In a chip test socket this pad hangs in the lid and presses 100 chip leads onto spring contacts. Datum: board's top under the chip's centre; y back, z up, socket shut.

It rocks on a 1.5 mm pin along x, at y 0, z 13.5. The lid leaves 21.4 mm square below z 11.2, and a 14 x 10 window above. The chip measures 15.3 over its leads' bends and 15.8 to 16 over their feet, which are 0.15 thick; its body reaches z 8.2. Free contact tips stand at z 7 and must go down 0.4 mm, after 0.2 is lost in play and flex.

The base's corner guides leave 12.35 mm for each row. Their backs lie at |y| 8.8 up to z 7.9, then slope in to |y| 8 at their top, z 8.7. They stand over trenches that reach |x| 9.7 and |y| 10.5, floor z 5.4. The guides must centre the pad before it touches the leads. It carries 80 N, insulates, and lets 1 W out of the chip. Yearly need: 3,000.

The pad touches 100 live leads, so it must insulate, and it must stay flat under 80 N: PPS-GF40, injection moulded, with rails and pilots in one mould half so that they agree.

Each row gets a rail 12.25 mm long, 0.05 mm short of the guides at each end. The rails' inner edges span 15.4 mm, just clear of the bends, so they land on the feet. Their height follows from the stroke: 7 + 0.15 - 0.4 - 0.2 = 6.55 mm. The land is 0.7 mm wide, which also helps it fill.

Four pilots reach 0.5 mm below the rails. They pass the guides' backs with 0.05 mm of play and have sloped ends, so they straighten the pad first.

A boss carries the 1.6 mm bore. An 8 x 7.8 mm window through plate and boss lets the heat out and leaves two walls on the pin, 5.6 mm of bearing in all: 80 / (5.6 x 1.5) = 9.5 MPa.

The model, in CadQuery:

```python
"""Pressure pad."""

import math

import cadquery as cq

BORE_DRAFT = 0.6
ROOT_R = 0.4  # in hidden inside corners
KNEE_SPAN = 15.3
SIDES = (180, 270, 0, 90)  # leads 1-25, 26-50, 51-75, 76-100
BORE = 1.6
SHAFT_L = 39.4
PIN_Z = 13.5
TIP_Z = 7
BANK_W = 12.35
TRENCH_Y = (8.8, 10.6)
PAD_W, PAD_Z, BOSS, BOSS_TOP = 20, (9, 10.6), (13.7, 9.6), 16.3
PAD_WINDOW = (8, 7.8)
RAIL_SPAN, RAIL_ROOT = KNEE_SPAN + 0.1, 1.8  # just clear of the bends, so that they reach the feet of a chip of 15.8 over the leads
RAIL_LAND = 0.7  # wider than a lead's foot, so that it fills
RAIL_L = BANK_W - 0.1  # their ends centre the pad between the guides
RAIL_Z = TIP_Z - 0.45  # a chip's leads add 0.15; the pivots' play and the mouldings' flex take 0.2 off again
PILOT_X, PILOT_Y, PILOT_LEAD = (7.3, 9.1), TRENCH_Y[0] + 0.05, 0.5


def level(z):
    return cq.Workplane("XY", origin=(0, 0, z))


bottom, top = PAD_Z
rail = RAIL_SPAN / 2

pad = level(bottom).rect(PAD_W, PAD_W).extrude(top - bottom).edges("|Z").fillet(0.8)
boss = level(top).rect(*BOSS).extrude(BOSS_TOP - top, taper=BORE_DRAFT)
pad = pad.union(boss)
pad = pad.edges(
    cq.selectors.BoxSelector(
        (-BOSS[0] / 2 - 0.1, -BOSS[1] / 2 - 0.1, top - 0.1),
        (BOSS[0] / 2 + 0.1, BOSS[1] / 2 + 0.1, top + 0.1),
    )
).fillet(ROOT_R)

# the window widens downwards from its size at the top of the boss
flare = 2 * (BOSS_TOP - bottom) * math.tan(math.radians(BORE_DRAFT))
window = (
    level(bottom)
    .rect(PAD_WINDOW[0] + flare, PAD_WINDOW[1] + flare)
    .extrude(BOSS_TOP - bottom, taper=BORE_DRAFT)
)
pad = pad.cut(window)

# one rail on the feet of each row of leads
foot_rail = (
    cq.Workplane("XZ")
    .polyline([(rail, RAIL_Z), (rail + RAIL_LAND, RAIL_Z), (rail - 0.1 + RAIL_ROOT, bottom), (rail - 0.1, bottom)])
    .close()
    .extrude(RAIL_L / 2, both=True)
)
for side in SIDES:
    pad = pad.union(foot_rail.rotate((0, 0, 0), (0, 0, 1), side))

# four pilots straddle the corner guides, and swing the rails over the feet before they reach the chip
pilot = (
    cq.Workplane("YZ", origin=(PILOT_X[0], 0, 0))
    .polyline([
        (PILOT_Y, bottom), (PILOT_Y, RAIL_Z), (PILOT_Y + PILOT_LEAD, RAIL_Z - PILOT_LEAD),
        (PAD_W / 2 - 0.05, RAIL_Z - PILOT_LEAD), (PAD_W / 2, bottom),
    ])
    .close()
    .extrude(PILOT_X[1] - PILOT_X[0])
)
pilots = pilot.mirror("XZ", union=True).mirror("YZ", union=True)
pad = pad.union(pilots)

cross_bore = cq.Workplane("YZ", origin=(0, 0, PIN_Z)).circle(BORE / 2).extrude(SHAFT_L / 2, both=True)
result = pad.cut(cross_bore)
```
